A half-round gear sector tilts a loaded cradle. This piece joins its toothed rim to the cradle's end plate.

Datum: the tilt axis, on the end plate's face; y points to the middle of the sector.
- Rim: a half ring of inner radius 320, 60 wide, starting at the end plate's face.
- Bars 12 thick lie along the sector's straight edge, on the far side of y = 0.
- End plate: M16 threads at (±145, 25) and (±145, 95), and 20 mm dowels at (±105, 60).
- Round the axis is a collar of 116 with an 8 mm weld fillet, which must stay clear.
- Tooth force: 24.5 kN at a radius of 376, either way, up to 48° from the middle.
- The sector must come off for repair and go back with its teeth in phase.
- 240 a year.

The tooth force wants to twist the sector on the end plate. If the bolts' friction is ignored, the two dowels, 210 mm apart, take about 50 kN each. In a 25 mm web that presses on the holes with some 100 MPa, which S355 bears easily. The dowels also bring the teeth back in phase; the bolts only clamp, through 17.5 mm clearance holes.

The shape is half a disc of radius 320 that fits inside the rim and is welded to it. Its straight edge lies at y = 0, against the bars. A half-round cut-out of radius 70 clears the collar's weld by 4 mm.

It is laser-cut from plate. Bolt and dowel holes are drilled and reamed only after the sector is welded, so the weld's pull can't move them, and the teeth can then be cut true to the dowel holes.

The part in FreeCAD (millimetres):

```python
"""Sector web."""

import FreeCAD as App
import Part
from FreeCAD import Vector

SIDES = (-1, 1)
COLLAR_D = 116
COLLAR_WELD = 8
RIM_IN = 320
WEB_T = 25
BAR_IN = COLLAR_D / 2 + COLLAR_WELD + 4  # web and bars clear the trunnion's weld
SECTOR_BOLTS = [(s * 145, drop) for s in SIDES for drop in (25, 95)]
SECTOR_DOWELS = [(s * 105, 60) for s in SIDES]
DOWEL_D = 20
CLEAR = {4: 4.5, 5: 5.5, 6: 6.6, 8: 9, 10: 11, 12: 13.5, 16: 17.5}  # ISO 273

profile = Part.Wire([
    Part.Arc(Vector(RIM_IN, 0, 0), Vector(0, RIM_IN, 0), Vector(-RIM_IN, 0, 0)).toShape(),
    Part.LineSegment(Vector(-RIM_IN, 0, 0), Vector(-BAR_IN, 0, 0)).toShape(),
    Part.Arc(Vector(-BAR_IN, 0, 0), Vector(0, BAR_IN, 0), Vector(BAR_IN, 0, 0)).toShape(),
    Part.LineSegment(Vector(BAR_IN, 0, 0), Vector(RIM_IN, 0, 0)).toShape(),
])
web = Part.Face(profile).extrude(Vector(0, 0, WEB_T))

holes = [Part.makeCylinder(CLEAR[16] / 2, WEB_T + 2, Vector(x, y, -1)) for x, y in SECTOR_BOLTS]
holes += [Part.makeCylinder(DOWEL_D / 2, WEB_T + 2, Vector(x, y, -1)) for x, y in SECTOR_DOWELS]
web = web.cut(holes)

result = web
Part.show(result)
```
